Three switch blades are lifted together by an insulating rod. Two of these plates join each blade to it, one on each face.

- Datum: the rod's axis, with the blade closed.
- The blade is 3 mm thick. Its back edge is 9 mm behind the datum.
- Two 3 mm rivets, 21 mm apart along the blade and 23 mm behind the datum, pass through both plates and the blade.
- A moulded bush on the rod has a 14 mm hub that reaches 1.2 mm into each plate.
- An 18 mm steel washer must clamp each plate's outer face, not the hub.
- The blade's hinge is 29 mm along the blade from the datum and 20 mm behind it. Fixed copper reaches 10 mm round it.
- As the blade enters its contact, the rod pulls each pair with 312 N, nearly square to the blade.
- Indoor use; 60,000 plates a year.

Each plate carries half the pull, 156 N. Its weakest section is beside the hub hole: (30 - 14.2) x 1.5 = 23.7 mm², so the stress is only 6.6 MPa. Mild steel sheet of 1.5 mm is ample, blanked in a compound die, tumbled and zinc plated.

The outline wraps the three holes: a 15 mm radius round the hub and 4.5 mm round each rivet. That makes the sides straight and the plate 30 mm wide. The rivet holes keep about 3 mm of metal round them, twice the thickness, so they pierce cleanly. Toward the hinge, the edge passes 4 mm clear of the fixed copper.

The hub hole is 14.2 mm, for easy assembly on a 14 mm hub. It is also well under the washer's 18 mm, and the hub ends 0.3 mm short of the plate's outer face, so the clamping force goes into a ring of steel and not into the hub. The rivet holes are 3.1 mm.

The model, in CadQuery:

```python
"""Lug cheek."""

import cadquery as cq

SIDES = (-1, 1)
CHEEK_T = 1.5
CHEEK_R = 15
RIVET_D = 3
RIVET_PITCH = 21
RIVET_DROP = 23
HUB_D = 14

corner_r = CHEEK_R - RIVET_PITCH / 2
rivets = [(side * RIVET_PITCH / 2, -RIVET_DROP) for side in SIDES]

cheek = (
    cq.Workplane("XY")
    .moveTo(CHEEK_R, 0)
    .threePointArc((0, CHEEK_R), (-CHEEK_R, 0))
    .lineTo(-CHEEK_R, -RIVET_DROP - corner_r)
    .lineTo(CHEEK_R, -RIVET_DROP - corner_r)
    .close()
    .extrude(CHEEK_T)
    .edges("|Z")
    .edges("<Y")
    .fillet(corner_r)
    .faces(">Z")
    .workplane(origin=(0, 0, 0))
    .hole(HUB_D + 0.2)
    .pushPoints(rivets)
    .hole(RIVET_D + 0.1)
)

result = cheek
```
